A heater of 800 W and 220 mm diameter hangs under the lid of a vacuum chamber. The lid's top needs water cooling round the rotary seal at its centre.

With the lid's top centre as datum, y to the rear, the following stand on it:
- the rotary seal's foot, 90 mm across, at (0, 0);
- a second drive, 90 mm across, at (190, 0);
- a pump tube, 219 mm across, at (0, 200), with a 285 mm flange from 50 mm up;
- a motor over (0, −108), its underside 34 mm above the lid.

Water flows at 3 l/min and 3 bar. It arrives and leaves through hose unions for 10 mm tube, each gripping 8 mm, with the hoses coming from above. The cooling has to be in good thermal contact with the stainless lid. Twelve a year.

I lay one open loop of 10 × 1.5 mm tube flat on the lid. Its centre line has a radius of 120 mm, just outside the heater's rim, and clears the second drive's foot by 20 mm. The loop covers 210° round the front and stays open at the rear, where the pump tube stands. Being only 10 mm high, it passes under the motor.

Each end runs on straight for 16 mm, turns up on a 25 mm radius and rises 20 mm more. That puts the two mouths upright at about (±105, 71), 50 mm above the lid, with straight tube for the unions to grip.

With a 7 mm bore, 3 l/min flows at 1.3 m/s. Even if the water took all 800 W it would warm by under 4 K. The tube is 304 like the lid, so it can be welded along its length for contact. It is bent from one length, so there is no joint between the unions.

CAD program (CadQuery, mm):

```python
"""Lid coil. Lies on the lid round the rotary seal, just outside the heater's rim."""

import math
import cadquery as cq

TRACE_D = 10
TRACE_WALL = 1.5
TRACE_BEND = 25
TRACE_STRAIGHT = 16
LID_COIL_R = 120
LID_COIL_START = 165
LID_RISER = 20


def polar(r, degrees):
    return r * math.cos(math.radians(degrees)), r * math.sin(math.radians(degrees))


def leg_point(side, back, z):
    """A point on a leg, so far back along the tangent from the coil's end; side -1 mirrors it in x."""
    x, y = polar(LID_COIL_R, LID_COIL_START)
    dx, dy = polar(1, LID_COIL_START + 90)
    return cq.Vector(side * (x - dx * back), y - dy * back, z)


def leg(side):
    """The centre line of one leg, from its open top down to the coil, and its two end points."""
    low = TRACE_D / 2
    bend_z = low + TRACE_BEND
    reach = TRACE_STRAIGHT + TRACE_BEND
    mx, mz = polar(TRACE_BEND, 45)
    top = leg_point(side, reach, bend_z + LID_RISER)
    bend_top = leg_point(side, reach, bend_z)
    bend_middle = leg_point(side, TRACE_STRAIGHT + mx, bend_z - mz)
    bend_end = leg_point(side, TRACE_STRAIGHT, low)
    foot = leg_point(side, 0, low)
    edges = [
        cq.Edge.makeLine(top, bend_top),
        cq.Edge.makeThreePointArc(bend_top, bend_middle, bend_end),
        cq.Edge.makeLine(bend_end, foot),
    ]
    if side < 0:
        edges = [
            cq.Edge.makeLine(foot, bend_end),
            cq.Edge.makeThreePointArc(bend_end, bend_middle, bend_top),
            cq.Edge.makeLine(bend_top, top),
        ]
    return edges, top, foot


first, start, coil_start = leg(1)
last, _, coil_end = leg(-1)
coil = cq.Edge.makeThreePointArc(coil_start, cq.Vector(0, -LID_COIL_R, TRACE_D / 2), coil_end)
path = cq.Wire.assembleEdges([*first, coil, *last])

result = (
    cq.Workplane(cq.Plane(origin=start, xDir=(1, 0, 0), normal=(0, 0, -1)))
    .circle(TRACE_D / 2)
    .circle(TRACE_D / 2 - TRACE_WALL)
    .sweep(path)
)
```
